Inside a robot's outer arm a sheet steel panel, with air fittings, a socket and the end of the cable hose, stands above the motors on two supports. You are designing the support.

Each one starts on a flat cast boss with an M5 thread, into which a 20 mm long M5 stud is screwed halfway. The panel's underside is 138.1 mm above that boss. The panel is 1.9 mm thick, has a Ø5.5 hole over each boss and is held by an M5 × 10 domed screw from above. The two bosses are 92 mm apart. The panel and the casting are both painted white.

The hose tugs at the panel as the arm moves; allow 50 N sideways, shared by the pair. The supports are also the panel's only earth connection, so they have to conduct. Fitters will take the panel off now and then. 2,400 pieces a year.

A column with a thread in each end that must conduct: a piece of 6061 hexagon bar, sawn, faced to 138.1 mm and tapped at both ends. The hexagon needs no further work to take a spanner, so a fitter can hold the post while he loosens the panel. The metal stays bare, so that the earth path can run through both end faces. Paint on the parts they touch would break it: the tops of the bosses, and a Ø16 patch round each post's hole on the panel's underside, must be kept bare too.

12.7 mm across flats leaves almost 4 mm of wall round the M5 threads. Sideways, 25 N at the top gives 25 × 138 = 3.5 N m at the foot. On a section modulus of about 210 mm³ that is 16 MPa.

The threads are 12 mm deep. The stud needs 10 mm and the panel's screw 8.1 mm, so neither reaches the bottom before it clamps. Both ends are alike, and the post can't go in the wrong way round.

The part in build123d (millimetres):

```python
"""Panel post."""

from build123d import *

PITCH = {3: 0.5, 4: 0.7, 5: 0.8, 6: 1, 8: 1.25, 10: 1.5}
TAP_DRILL = {3: 2.5, 4: 3.3, 5: 4.2, 6: 5, 8: 6.8, 10: 8.5}
RUN_OUT = 2.5  # pitches of drilled hole under a blind thread
PANEL_SHEET = 1.9
SEAM = 55
FRAME_TOP = 58
COVER_H = 146
COVER_WALL = 3
PANEL_POST_AF = 12.7
PANEL_POST_TAP = 12
PANEL_Z = SEAM + COVER_H - COVER_WALL - PANEL_SHEET
PANEL_POST_H = PANEL_Z - FRAME_TOP


def hexagon(across_flats, z=0):
    with BuildSketch(Plane.XY.offset(z)) as flats:
        RegularPolygon(across_flats / 2, 6, major_radius=False)
    return flats.sketch


def bore(d, depth):
    """A round cut from each current location, along its -z."""
    Cylinder(d / 2, depth, align=(Align.CENTER, Align.CENTER, Align.MAX), mode=Mode.SUBTRACT)


def tapped(size, depth):
    bore(size, depth)
    bore(TAP_DRILL[size], depth + RUN_OUT * PITCH[size])


def below(z):
    """The plane at height z, as seen from underneath."""
    return Plane((0, 0, z), x_dir=(1, 0, 0), z_dir=(0, 0, -1))


with BuildPart() as post:
    extrude(hexagon(PANEL_POST_AF), PANEL_POST_H)
    with Locations(Plane.XY.offset(PANEL_POST_H), below(0)):
        tapped(5, PANEL_POST_TAP)

result = post.part
```
